One of the robot's lifting eyes has to hang outboard of the turret's cable box, and this bracket carries it. Datum: midway between two M8 threads in the box's flat top, X forward, Y outboard.

The threads are at X ±10. The eye, a DIN 580 M12 with a nut below, stands at X 0, Y 43. It takes up to 185 kg on a slanting sling, and stays on the robot for good. The box's side face is at Y 13.

At the end of its backward travel, with its buffer squeezed, the lower arm comes down over the box. Inboard of Y 13 that leaves a height of 23 from X 30 to 35, 12 at X 0 and 5.5 at X −35; further outboard the arm doesn't come. Spatter and dust, indoors. Quantity: 400 a year.

The eye stands 43 outboard of the screws, and the middle of its ring 30 above the middle of the plate. The sling leans inboard, so its sideways pull adds to the bending. At the worst slant, 35° from upright, the screws see 185 × 9.81 × √(0.043² + 0.03²) = 95 N m. A flat 70 by 5 strip, less its two 9 mm holes, would reach 95,000 / (52 × 5²/6) = 440 MPa there, which is well past the yield of S355. It needs an upstand.

The front cheek runs the full length past the screws and is 22.5 high, just under the arm. The rear cheek is 30 high but begins only outboard of the box's side, because the arm leaves no room for it further in. With the front cheek I estimate 270 MPa beside the rear screw, against a yield of 355. That is too thin a margin for lifting: a proof load of twice the 185 kg would bring 2 × 270 = 540 MPa, and could leave the bracket bent. The plate must be S600MC instead, which yields at 600 and can still be bent to 7.5. The estimate is to be confirmed by that proof load.

It is laser-cut from 5 mm plate and bent to an inner radius of 7.5, then tumbled and powder coated. The outer edge turns down into a leg 62 deep with a 28 hole. The cheeks stop 20 short of that leg, so the press brake's die can get in.

The part in FreeCAD (millimetres):

```python
"""Lifting bracket, drawn in its place on the robot.

The point midway between the two threads is (-90, -207, 345); X looks forward, Z up, and outboard is -Y.
"""

import math
import FreeCAD as App
import Part
from FreeCAD import Vector

CLEARANCE = {3: 3.4, 4: 4.5, 5: 5.5, 6: 6.6, 8: 9, 10: 11, 12: 13.5, 16: 18}

CABLE_BOX_Y, CABLE_BOX_TOP, COVER_T = -217, 345, 3
EYE_RIGHT = (-90, -250)
EYE = (12, 20.5)
LIFT_X, LIFT_Y, LIFT_DROP, LIFT_T = (-125, -55), (-172, -277), 62, 5
LIFT_CHEEK, LIFT_R = (-257, 30, 22.5), 7.5  # where its turned-up cheeks end, the rear and the front one's height, which leaves the rear buffer its stroke; inner radius of the bends
LIFT_SCREWS = (8, [(-100, -207), (-80, -207)])  # size, points


def bent(corner, a, b, along, t, r):
    """An angle of sheet: legs a and b from its outer corner, thickness t, bent to the inner radius r."""
    u, v = Vector(a).normalize(), Vector(b).normalize()
    outer = r + t
    centre = corner + (u + v) * outer
    middle = (u + v) * math.sqrt(0.5)
    edges = [
        Part.LineSegment(corner + a, centre - v * outer).toShape(),
        Part.Arc(centre - v * outer, centre - middle * outer, centre - u * outer).toShape(),
        Part.LineSegment(centre - u * outer, corner + b).toShape(),
        Part.LineSegment(corner + b, corner + b + u * t).toShape(),
        Part.LineSegment(corner + b + u * t, centre - u * r).toShape(),
        Part.Arc(centre - u * r, centre - middle * r, centre - v * r).toShape(),
        Part.LineSegment(centre - v * r, corner + a + v * t).toShape(),
        Part.LineSegment(corner + a + v * t, corner + a).toShape(),
    ]
    return Part.Face(Part.Wire(edges)).extrude(along)


(rear, front), (end, high, low), top, corner = LIFT_X, LIFT_CHEEK, CABLE_BOX_TOP, LIFT_T + LIFT_R
edge = CABLE_BOX_Y - COVER_T  # the rear cheek stays outside it, clear of the lower arm

# Flange that hangs down outboard, and the neck that joins it to the cheeks' sheet
flange = bent(Vector(rear, LIFT_Y[1] - LIFT_T, top + LIFT_T), Vector(0, 0, -LIFT_DROP - LIFT_T),
              Vector(0, end - LIFT_Y[1], 0), Vector(front - rear, 0, 0), LIFT_T, LIFT_R)
neck = Part.makeBox(front - rear - 2 * corner, LIFT_T, LIFT_T, Vector(rear + corner, end - LIFT_T, top))

# Turned-up cheeks
rear_cheek = bent(Vector(rear, end, top), Vector(0, 0, high), Vector(2 * corner, 0, 0),
                  Vector(0, edge - end, 0), LIFT_T, LIFT_R)
front_cheek = bent(Vector(front, end, top), Vector(0, 0, low), Vector(rear + corner - front, 0, 0),
                   Vector(0, LIFT_Y[0] - end, 0), LIFT_T, LIFT_R)

bracket = flange.multiFuse([neck, rear_cheek, front_cheek]).removeSplitter()

# Clearance holes in sheet
size, points = LIFT_SCREWS
holes = [Part.makeCylinder(CLEARANCE[size] / 2, LIFT_T, Vector(x, y, top)) for x, y in points]
holes.append(Part.makeCylinder(CLEARANCE[EYE[0]] / 2, LIFT_T, Vector(*EYE_RIGHT, top)))
holes.append(Part.makeCylinder(28 / 2, LIFT_T, Vector(sum(LIFT_X) / 2, LIFT_Y[1] - LIFT_T, top - LIFT_DROP + 23),
                               Vector(0, 1, 0)))
for hole in holes:
    bracket = bracket.cut(hole)

result = bracket
Part.show(result)
```
